In a small rotary oil valve, a hardened steel core turns in a bronze sleeve, and the oil tries to push it out toward its motor. Something has to hold it back without adding noticeable friction.
- The sleeve has a seat 7.4 in diameter and 2 deep, open toward the motor.
- The core's collar, 6.6 across, comes up against the inner end of that seat. Its 5.5 neck passes through to the drive.
- A coupler turns 0.6 beyond the seat's outer end.
- Oil at up to 0.4 MPa acts on the core's 6 mm diameter. The core turns 100° back and forth, many times a day, with only 0.017 Nm to drive it.
- It goes in after the core and stays for life.
- 2,000 a year.

The thrust is small: 0.4 MPa on a 6 mm core is 11 N. A plain ring is enough, and a ball race would not fit in 2 mm.

I turn it from phosphor bronze, which runs well against hardened steel and expands with the bronze sleeve, so the press fit holds when the oil is hot. The outside is 7.425, an interference of 0.025, with a 0.1 chamfer to start it straight. No screw or clip is needed.

The bore is 5.7, which leaves 0.1 all round the neck, so the ring never steers the core; the sleeve does that. Between that bore and the 6.6 collar lie 8.7 mm² of thrust face, loaded with 1.3 MPa. At a mean radius of 3.1 and a friction of 0.15 it costs 0.005 Nm.

It is 2 long and ends flush with its seat, clear of the coupler.

The model, in OpenSCAD:

```openscad
// Core retainer.

$fn = 96;

CORE_NECK = 5.5;
RETAINER_D = 7.4;
RETAINER_LENGTH = 2;
RETAINER_PRESS = 0.025;
CORE_PLAY = 0.2;
CHAMFER = 0.1;

module retainer() {
    r = (RETAINER_D + RETAINER_PRESS) / 2;
    bore_r = (CORE_NECK + CORE_PLAY) / 2;

    rotate_extrude()
        polygon([
            [bore_r, 0],
            [r - CHAMFER, 0],
            [r, CHAMFER],
            [r, RETAINER_LENGTH],
            [bore_r, RETAINER_LENGTH]
        ]);
}

retainer();
```
